A threaded M14 rod moves up and down with a shear's blade. Something on it has to press a roller switch at each end of the stroke.

Datum: the rod's axis, and the lower roller's centre at rest.

- Stroke: 75 mm.
- Two lever switches, their rollers 18 mm in diameter. The upper roller's centre rests 117 mm above the lower one's.
- At rest each roller's centre is 18 mm from the rod's axis, and 19 mm when pressed.
- Each roller must be pushed 8 mm: the lower one down with the blade down, the upper one up with the blade up.
- The switch heads begin 37 mm from the rod's axis.
- The position must be adjustable along the rod and then stay put under vibration.
- 40 a year.

One collar can serve both switches if its length is right. The rollers' facing sides are 117 - 18 = 99 mm apart, and the stroke uses 75 of that. Adding 8 mm of push at each end gives 99 - 75 + 16 = 40 mm.

The flat ends do the pressing, so they must reach past the roller's line at 19 mm. A diameter of 44 mm with 1 mm chamfers leaves them flat out to 21 mm, and the collar stays 15 mm clear of the switch heads.

Being round, it works at any angle on the rod. That allows the simplest adjustment: the bore is threaded M14, and the collar is screwed along the rod to its place. An M6 set screw at mid-length locks it, over a brass slug 3 mm long: the bare screw would crush the rod's thread, and the collar would bind when it is next moved. It is turned from S235.

The part in OpenSCAD (millimetres):

```openscad
// Switch dog. z runs up the rod's axis from the collar's lower end, which stands 76 above the lower roller's centre with the blade up.
// SWITCH_Z gives the heights of the rollers' centres at rest above the floor.

$fn = 96;

STROKE = 75;  // of the blade, and of the rod with it
INDICATOR_D = 14;
SWITCH_Z = [1368, 1485];
ROLLER_D = 18;
DOG_D = 44;
DOG_PUSH = 8;
DOG_SCREW = 6;
DOG_L = SWITCH_Z[1] - SWITCH_Z[0] - STROKE - ROLLER_D + 2 * DOG_PUSH;

// A body of revolution about z, from diameters and heights.
module turn(points) {
    rotate_extrude()
        polygon([for (p = points) [p[0] / 2, p[1]]]);
}

difference() {
    turn([
        [INDICATOR_D, 0],
        [DOG_D - 2, 0],
        [DOG_D, 1],
        [DOG_D, DOG_L - 1],
        [DOG_D - 2, DOG_L],
        [INDICATOR_D, DOG_L]
    ]);
    translate([0, 0, DOG_L / 2])
        rotate([-90, 0, 0])
            cylinder(d = DOG_SCREW, h = DOG_D);
}
```
